Twenty of these are needed a year, two for each sewer robot, as the bearings on which its head tilts. Each sits in a welded steel boss, bored 32 mm and 40 mm long, and runs on a fixed pin ground to 24.96 mm that brings grease through a hole 20 mm from the boss's inner end; a steel cheek stands 2.8 mm from that end and the head must not rub on it directly. The load is up to 11 kN, the motion a slow swing through 18°, and wet grit is all around.

The motion is slow, loaded and dirty, which suits a greased plain bearing. Over the 36 mm or so of length that its grease groove leaves, the pressure is 11,000 / (25 × 36) = 12 MPa, which phosphor bronze carries without hardening the pin. It is turned from bar.

A swing of 18° moves the bush only 4 mm round the pin, too little to carry grease from the one hole to the loaded side. So a groove is turned round the bore, 4 mm wide and 27 mm across, with its middle 20 mm from the boss's inner end, where the hole feeds it.

The outside is 32.08 mm, a press fit in the boss, with a small chamfer to start it. Pressing closes the bore and welding leaves the two bosses slightly out of line, so both bores are reamed together after pressing, to 25 mm, which leaves 0.04 mm of clearance on the pin. The bore is turned to 24.5 mm before pressing, and the program draws it so. Pressing closes it by some 0.06 mm, so the reamer finds about 0.28 mm a side; in a bore turned to 25 mm it would find about 0.03 mm, too little to bring the two in line.

A flange 44 mm across and 2 mm thick covers the boss's inner end. It takes side loads against the cheek, bronze on steel, and leaves 0.8 mm of play. The body is 39.5 mm long, so it ends just inside the boss.

CAD program (OpenSCAD, mm):

```openscad
// Tilt bush.

$fn = 96;

pin_d = 25;
bush_d = 32;
boss_l = 40;
bush_flange = 2;
reaming = 0.5;  // left in the bore, on the diameter
groove_d = 27;  // takes grease round from the pin's hole
groove_w = 4;

r = bush_d / 2 + 0.04;  // pressed in, then reamed to pin_d in line with its fellow
bore = (pin_d - reaming) / 2;
groove = groove_d / 2;
low = (boss_l - groove_w) / 2;
high = (boss_l + groove_w) / 2;

rotate_extrude()
    polygon([
        [bore, -bush_flange],
        [22, -bush_flange],
        [22, 0],
        [r, 0],
        [r, boss_l - 1.5],
        [r - 0.5, boss_l - 0.5],
        [pin_d / 2 + 0.5, boss_l - 0.5],
        [bore, boss_l - 1 - reaming / 2],
        [bore, high],
        [groove, high],
        [groove, low],
        [bore, low]
    ]);
```
